- Half of a small hinge that joins push rods to a walking robot's legs. Its partner is an eye with a tongue 2.3 mm thick and 6 mm wide, on a 2 × 6 mm dowel pin. The eye's body is 6 mm round, and its tongue also starts 4.7 mm behind the pin.
- The hinge must bend by 110.5° from straight. No ball joint on the market does that.
- Datum: the hinge pin's centre. The part's shoulder must come 6 mm behind it.
- Behind the shoulder it enters one of two seats:
  - a bush of 3.52 mm bore with a 6 mm flange, where it swivels. A 1.5 mm spring pin crosses 9.5 mm behind the shoulder, 2.05 mm off the axis, and keeps it in;
  - a plain 3.5 mm hole, 12.5 mm deep, where an M2.5 set screw with a 1.5 mm dog point locks it, also 9.5 mm behind the shoulder.
- Load: 390 N push or pull at worst, along the push rod. With the hinge bent by 106° it is still 365 N, of which 350 N bears sideways on the stem. Greased, indoors. 240 a year.

One fork suits both seats if its stem is 3.47 mm in diameter, 12 mm long, with a groove 2 mm wide centred 9.5 mm behind the shoulder. The groove's core is 2.2 mm, so the spring pin clears its floor by 0.2 mm while the stem swivels. In the other seat the set screw tightens on that floor.

A pull passes through this core: 390 N / 3.8 mm² = 103 MPa. That small section, and the swivelling in bronze, call for steel.

The side load asks for more. It acts at the pin, 6 mm before the shoulder, and bends the 3.47 mm stem there: 350 N × 6 mm / 4.1 mm³ = 512 MPa. Stainless 303 turns well, but annealed it yields at about 240 MPa, and the stem would bend. So the fork must be made of stainless 17-4PH aged to H1025, which yields at 1000 MPa and needs no plating either.

The blank is turned 6 mm round with a domed end, then slotted 2.38 mm wide for the tongue. The slot's depth sets the bend. With its floor 4.7 mm behind the pin, fork and eye meet at 180° − 2 × atan(3 / 4.7) = 115°.

The cross hole is 2.03 mm in one cheek and 1.98 mm in the other, so the dowel slips in and ends in a press fit.

The part in build123d (millimetres):

```python
"""Knuckle fork."""

from build123d import *

IN_3_4 = 19.05
LEAD_IN = 0.3
POST_T = IN_3_4
KNUCKLE_D = 6
KNUCKLE_BACK = 6
KNUCKLE_THROAT = 4.7
FORK_SLOT = 2.381
KNUCKLE_PIN_SLIP = 2.03
KNUCKLE_PIN_SEAT = 1.98
STEM_D = 3.47
STEM_L = 12
GROOVE_D, GROOVE_W, GROOVE_AT = 2.2, 2, POST_T / 2
X = Vector(1, 0, 0)


def facing(origin, z_dir, x_dir=None):
    return Location(Plane(origin, x_dir=x_dir, z_dir=z_dir))


def knuckle_blank():
    """Round about the pin's centre, with the stem along -z; the pin lies along x."""
    r, end, groove = KNUCKLE_D / 2, -KNUCKLE_BACK - STEM_L, [-KNUCKLE_BACK - GROOVE_AT + k * GROOVE_W / 2 for k in (1, -1)]
    with BuildPart() as blank:
        with BuildSketch(Plane.XZ):
            with BuildLine():
                RadiusArc((0, r), (r, 0), r)
                Polyline((r, 0), (r, -KNUCKLE_BACK), (STEM_D / 2, -KNUCKLE_BACK), (STEM_D / 2, groove[0]), (GROOVE_D / 2, groove[0]), (GROOVE_D / 2, groove[1]), (STEM_D / 2, groove[1]),
                         (STEM_D / 2, end + LEAD_IN), (STEM_D / 2 - LEAD_IN, end), (0, end), (0, r))
            make_face()
        revolve(axis=Axis.Z)
    return blank.part


blank = knuckle_blank()
with BuildPart() as fork:
    add(blank)
    Box(FORK_SLOT, 2 * KNUCKLE_D, 2 * KNUCKLE_THROAT, mode=Mode.SUBTRACT)
    with Locations(facing((KNUCKLE_D / 2, 0, 0), X)):
        CounterBoreHole(KNUCKLE_PIN_SEAT / 2, KNUCKLE_PIN_SLIP / 2, KNUCKLE_D / 2)

result = fork.part
```
